The impeller of a small waterjet has to move about 12 l/s at 11,000 rpm, and may reach 15,000. Measure aft from the shaft's shoulder.

- Shaft: 10 mm ahead of the shoulder, 7.98 mm behind it. A 2 x 2 x 12 mm key is centred at 13 mm and stands 0.8 mm proud. M8 thread runs from 26 to 41 mm, for a right-hand nut.
- It turns anticlockwise, seen from aft.
- Peak torque: 2.8 N m.
- Bore round it: 60.6 mm.
- The next hub, 22 mm across, begins at 30 mm; do not touch it. A pocket in its face, 17 mm across and clear to 42 mm, takes the nut.
- Silt, sand that passes a 7.5 mm grate, and salt water.
- The shop has no balancing machine.
- 150 a year.

Sand and salt call for 316 stainless steel, and twisted blades for investment casting. Bore, nose and tips are turned in one chucking, so that they run true; the keyway is broached. That does not balance blades that are cast unevenly: 0.1 mm too much on one blade is 0.6 g, 19 mm off the axis, and pulls with 27 N at 15,000 rpm. So each impeller is then rolled on an arbor over two level edges, which takes no machine, and its heavy blade is ground until it stays wherever it is put.

Three blades of 36 mm pitch sweep (60.6² - 22²) × π/4 × 36 mm a turn, 16.5 l/s at 11,000 rpm, which leaves room for slip. Each wraps 108 degrees, so seen along the axis they do not overlap and the wax tool can part. Measured along the axis, they are 2.6 mm thick in the middle and 1 mm at the edges. They are left-handed, so the water's drag turns the hub the way the nut tightens.

At 60 mm the tips clear the bore by 0.3 mm. The hub is 28 mm long: past the start of the thread, so the nut clamps it, and 2 mm short of the next hub. Its nose begins 13 mm across, with 1.5 mm of metal over the keyway.

The model, in build123d:

```python
"""Impeller."""

from build123d import *

LEAD_IN = 0.5
UP = (Align.CENTER, Align.CENTER, Align.MIN)
IMPELLER_D = 60
IMPELLER_L = 28
HUB_D = 22
NOSE_D = 13
NOSE_L = 5
BLADES, BLADE_PITCH, BLADE_WRAP, BLADE_T, BLADE_EDGE, BLADE_Z = 3, 36, 108, 2.6, 1, 7  # at rest 12 l/s and 150 N at 11000 rpm, above which it cavitates; under way the ram lets it run to 15000
SEAT_D = 8
KEY = 2


def impeller_blade(tip):
    """One left-handed blade, thinner toward its edges."""
    with BuildPart() as blade:
        for k in range(7):
            angle = BLADE_WRAP * k / 6
            with BuildSketch(Plane.XZ.rotated((0, 0, -angle))):
                with Locations((HUB_D / 2 - 2, BLADE_Z + BLADE_PITCH * angle / 360)):
                    Rectangle(tip - HUB_D / 2 + 2, BLADE_T - (BLADE_T - BLADE_EDGE) * (k / 3 - 1) ** 2, align=(Align.MIN, Align.CENTER))
        loft()
    return blade.part


def impeller_casting(stock=0, spigot=0):
    """Hub and blades; stock lengthens the nose and spigot the hub's other end, and both are 0 for the finished part. The tips stand proud, to be turned."""
    blade = impeller_blade(IMPELLER_D / 2 + 1)
    with BuildPart() as casting:
        with BuildSketch(Plane.XZ):
            Polygon((0, -stock), (NOSE_D / 2 - stock * (HUB_D - NOSE_D) / 2 / NOSE_L, -stock), (HUB_D / 2, NOSE_L), (HUB_D / 2, IMPELLER_L + spigot), (0, IMPELLER_L + spigot), align=None)
        revolve(axis=Axis.Z)
        with PolarLocations(0, BLADES):
            add(blade)
    return casting.part


casting = impeller_casting()
with BuildPart() as impeller:
    add(casting)
    Cylinder(IMPELLER_D / 2, 3 * IMPELLER_L, mode=Mode.INTERSECT)
    Cone(SEAT_D / 2 + LEAD_IN, SEAT_D / 2, LEAD_IN, align=UP, mode=Mode.SUBTRACT)
    with BuildSketch():
        Circle(SEAT_D / 2)
        Rectangle(SEAT_D / 2 + 1, KEY, align=(Align.MIN, Align.CENTER))
    extrude(amount=IMPELLER_L, mode=Mode.SUBTRACT)

result = impeller.part
```
